The front caster of a robot vacuum has a nylon roller, 12 mm wide with a 2.15 mm bore, that turns on this axle between two acetal cheeks. The cheeks' inner faces are 12.5 mm apart and their outer faces 16.7 mm, with bores of 1.94 mm in line; the axle goes in from one side and must neither turn nor creep out, though hair and damp dust reach it. At worst it bears the whole loaded robot, 20.6 N; the line needs 60,000 a year.

Twenty newtons on a short span need little steel. With the cheeks' middles 14.6 mm apart and the load spread over the roller's 12 mm, the bending moment is 10.3 x (7.3 - 3) = 44 N mm. In a 2 mm pin that makes 44 / 0.785 = 56 MPa, well within stainless steel 304, which also stands damp dust.

The pin is 2 mm thick, so it is tight in the 1.94 mm bores and free in the roller. A head of 3.2 mm stops it at the outer cheek, and a knurl on the first 2.2 mm under the head bites into that cheek and keeps the pin from turning.

A length of 17.4 mm passes both cheeks and stands out by about 0.7 mm, with a small chamfer to find the second bore. Head and shank are cold headed from wire in one go, which suits the volume.

CAD program (CadQuery, mm):

```python
"""Roller pin."""

import cadquery as cq

PIN_D = 2


ROLLER_PIN_L = 17.4


def pin_section(length):
    """A pin with a head, which is knurled where it sits under the head."""
    r = PIN_D / 2
    return [(0, -length), (r - 0.2, -length), (r, 0.2 - length), (r, 0), (1.6, 0), (1.6, 0.6), (1.4, 0.8), (0, 0.8)]


result = (
    cq.Workplane("XZ")
    .polyline(pin_section(ROLLER_PIN_L))
    .close()
    .revolve(360, (0, 0, 0), (0, 1, 0))
)
```
